Design the steering arm that comes with our servo, 20,000 a year. It fits a steel shaft with a 23-tooth spline, 5.9 mm over the tips. Taking the top of the case as zero, the spline runs from 0.3 to 3.5 mm, and an M3 thread goes 5.8 mm down from the shaft's end. At neutral one tooth points along the case, and the arm stands square to the case. The screw is M3 x 6 with a 5.6 mm head, 2.4 mm high.

Steering links hook on at either side, at several radii: the nearest 10 mm or less, the furthest at least 17 mm. Stall torque is 1.02 N m. Nothing may stand more than 12 mm above the case. It lives outdoors in dust and damp, from -10 to 60 °C, and customers take it off and on.

A moulded arm in PA6-GF30 gets its spline, holes and recess from the tool. It is light, and strong enough: 1.02 N m on the 12 x 2.8 mm plate, weakened by the screw's recess, gives about 20 MPa.

The plate is 45.5 mm long, with 1.5 mm holes at 8.2, 14 and 19.5 mm on both sides, lightly countersunk. An 8.6 mm hub reaches down to 0.3 mm above the case, so the socket covers the spline's full 3.2 mm. A short cone leads the shaft in. Torque loads each of the 23 teeth with about 16 N.

The screw head sits in a 6.4 mm recess, 2.5 mm deep, so it doesn't stand proud. It clamps a 1.2 mm floor on the shaft's end, and 4.8 mm of thread engages. The top is 7.2 mm above the case.

The part in build123d (millimetres):

```python
"""Horn, centred on the shaft's axis; the top of the case is at z = 38."""

from functools import cache
from math import acos, atan2, cos, hypot, pi, radians, sin, tan
from typing import NamedTuple
from build123d import *

DRAFT = 1
CORNER_R = 0.3
HORN_L, HORN_W, HORN_T, HORN_TOP = 45.5, 12, 2.8, 45.2
HORN_HOLES, HORN_HOLE_D = (8.2, 14, 19.5), 1.5
HUB_D, HUB_Z, RECESS_D, RECESS_Z = 8.6, 38.3, 6.4, 42.7
SHAFT_TOP, SOCKET_MINOR_D = 41.5, 5.3


class Gear(NamedTuple):
    teeth: int
    module: float
    shift: float
    tip_d: float
    backlash: float = 0
    pressure_angle: float = 20

    @property
    def root_d(self):
        return self.module * (self.teeth + 2 * self.shift - 2.5)


SPLINE = Gear(23, 0.24, -0.2, 5.9, 0, 30)  # 23-tooth servo spline
UPPER_BEARING = (6, 12, 3)
SHAFT_D = UPPER_BEARING[0]
HORN_SCREW_D = 3
UP = (Align.CENTER, Align.CENTER, Align.MIN)


def level(z):
    return Plane.XY.offset(z)


def edges_at(part, z):
    return part.edges().filter_by(lambda e: all(abs((e @ t).Z - z) < 1e-4 for t in (0, 0.5, 1)))


def toothed(gear, tip_d):
    """The outline that a round-nosed hob leaves, out to tip_d, with a tooth on +x."""
    z, m, alpha = gear.teeth, gear.module, radians(gear.pressure_angle)
    pitch_r, step = m * z / 2, 2 * pi / z
    nose = m * (pi / 4 - 1.25 * tan(alpha)) / tan(pi / 4 - alpha / 2)
    thickness = m * (pi / 2 + 2 * gear.shift * tan(alpha)) - gear.backlash

    def flank(r):
        roll = acos(pitch_r * cos(alpha) / r)
        return r, thickness / (2 * pitch_r) + tan(alpha) - alpha - tan(roll) + roll

    def root(normal):
        u, v = gear.backlash / 2 + nose * cos(normal), gear.root_d / 2 - pitch_r + nose * (1 - sin(normal))
        s = -v / tan(normal)
        return hypot(s, pitch_r + v), step / 2 - atan2(s, pitch_r + v) + (s - u) / pitch_r

    form_r = root(alpha)[0]
    side = [flank(form_r + (tip_d / 2 - form_r) * k / 4) for k in range(5)]
    foot = [side[0], root(radians(45))]
    gap = [*foot, (gear.root_d / 2, step / 2), *[(r, step - a) for r, a in reversed(foot)]]
    with BuildSketch() as outline:
        with BuildLine():
            for turn in (k * step for k in range(z)):
                place = lambda spots: [(r * cos(turn + a), r * sin(turn + a)) for r, a in spots]
                Spline(place([(r, -a) for r, a in side]))
                ThreePointArc(place([(tip_d / 2, k * side[-1][1]) for k in (-1, 0, 1)]))
                Spline(place(reversed(side)))
                Spline(place(gap))
        make_face()
    return outline.sketch


@cache
def make_horn():
    under = HORN_TOP - HORN_T
    with BuildPart() as horn:
        with BuildSketch(level(under)):
            SlotOverall(HORN_L, HORN_W)
        extrude(amount=HORN_T, taper=DRAFT)
        with BuildSketch(level(under)):
            Circle(HUB_D / 2)
        extrude(amount=HUB_Z - under, taper=DRAFT)
        fillet(edges_at(horn, under).sort_by(SortBy.LENGTH).filter_by(lambda e: e.is_closed), CORNER_R)
        with Locations((0, 0, HORN_TOP)):
            CounterBoreHole(HORN_SCREW_D / 2 + 0.1, RECESS_D / 2, HORN_TOP - RECESS_Z, HORN_TOP - HUB_Z)
        fillet(edges_at(horn, HORN_TOP), 0.4)
        fillet(edges_at(horn, RECESS_Z).sort_by(SortBy.RADIUS)[-1], CORNER_R)
        with Locations(*[(side * r, 0, HORN_TOP) for r in HORN_HOLES for side in (-1, 1)]):
            CounterSinkHole(HORN_HOLE_D / 2, HORN_HOLE_D / 2 + 0.2, HORN_T, 90)
        # socket for the 23-tooth spline, with a lead-in
        with BuildSketch(level(HUB_Z)):
            add(toothed(SPLINE, SPLINE.tip_d + 0.02), rotation=-90)
            Circle(SOCKET_MINOR_D / 2)
        extrude(amount=SHAFT_TOP - HUB_Z, mode=Mode.SUBTRACT)
        with Locations((0, 0, HUB_Z)):
            Cone(SHAFT_D / 2 + 0.1, SOCKET_MINOR_D / 2 - 0.1, 0.55, align=UP, mode=Mode.SUBTRACT)
    return horn.part


result = make_horn()
```
